- Head of a fogging robot's mast. It turns a rising stream of cold mist out to both sides.
- Below: a PVC-U pipe, 75 mm outside and 70.4 inside, ends here. Datum: the pipe's axis and its top end.
- Sides: two opposed PVC sleeves, 42 mm outside with a 28 mm bore. Their axes cross the pipe's axis 12 mm above its end and rise outward by 11°. Each sleeve's inner end lies 41 mm from the crossing point. Each sleeve carries an arm, a 32 mm PVC-U pipe that ends 210 mm from that point.
- Condensate must run back down inside the pipe, not into the joints.
- People may push or grab the head with 80 N.
- Disinfectants, and wiping from outside. 300 a year.

All three neighbours are PVC, so a PVC hub can be joined to them with solvent cement, with no seals or screws in the mist. At 300 a year turning from rod needs no mould.

The hub is 98 mm across and 81 tall. The pipe enters a socket 30 mm deep and 75.1 mm wide, which leaves a thin gap for cement. Above it the throat narrows to 68 mm. It overhangs the pipe's bore by 1.2 mm all round, so drops fall into the pipe and not onto its end. A 5 mm roof closes the top.

The sleeve seats, 42.1 mm wide, are milled with the hub tilted by 11°, and 28 mm bores lead on into the throat. On a round body a seat's depth varies, from about 3 mm low on its sides to 13 mm at the top. That is the hub's weak spot, and a knock on an arm should be tested.

CAD program (CadQuery, mm):

```python
"""Nozzle hub. z = 0 is its lower end, 30 mm below the pipe's top end. HUB_Z0, HUB_Z1 and ARM_Z are heights above the floor."""

import math

import cadquery as cq

THROAT_D = 68
HUB_D, HUB_Z0, HUB_Z1 = 98, 1351, 1432
HUB_SOCKET, HUB_SEAT, HUB_ROOF = 30, 75.1, 5
ARM_Z = 1393
ARM_RISE = 11
ARM_BORE = 28
SLEEVE_START = 41
SLEEVE_SEAT = 42.1
SIDES = (1, -1)


def disc(d, z0, z1, plane="XY"):
    return cq.Workplane(plane).workplane(offset=z0).circle(d / 2).extrude(z1 - z0)


rise = math.radians(ARM_RISE)
ARM_AXES = [
    cq.Plane(
        origin=(0, 0, ARM_Z - HUB_Z0),
        xDir=(0, 1, 0),
        normal=(i * math.cos(rise), 0, math.sin(rise)),
    )
    for i in SIDES
]

top = HUB_Z1 - HUB_Z0
hub = (
    disc(HUB_D, 0, top)
    .edges(">Z").fillet(3)
    .edges("<Z").fillet(1.5)
    .cut(disc(THROAT_D, 0, top - HUB_ROOF))
    .cut(disc(HUB_SEAT, 0, HUB_SOCKET))
    .faces("<Z").edges(cq.selectors.RadiusNthSelector(0)).chamfer(1)
)
for axis in ARM_AXES:
    hub = hub.cut(disc(SLEEVE_SEAT, SLEEVE_START, HUB_D, axis))
    hub = hub.cut(disc(ARM_BORE, ARM_BORE / 2, HUB_D, axis))

result = hub
```
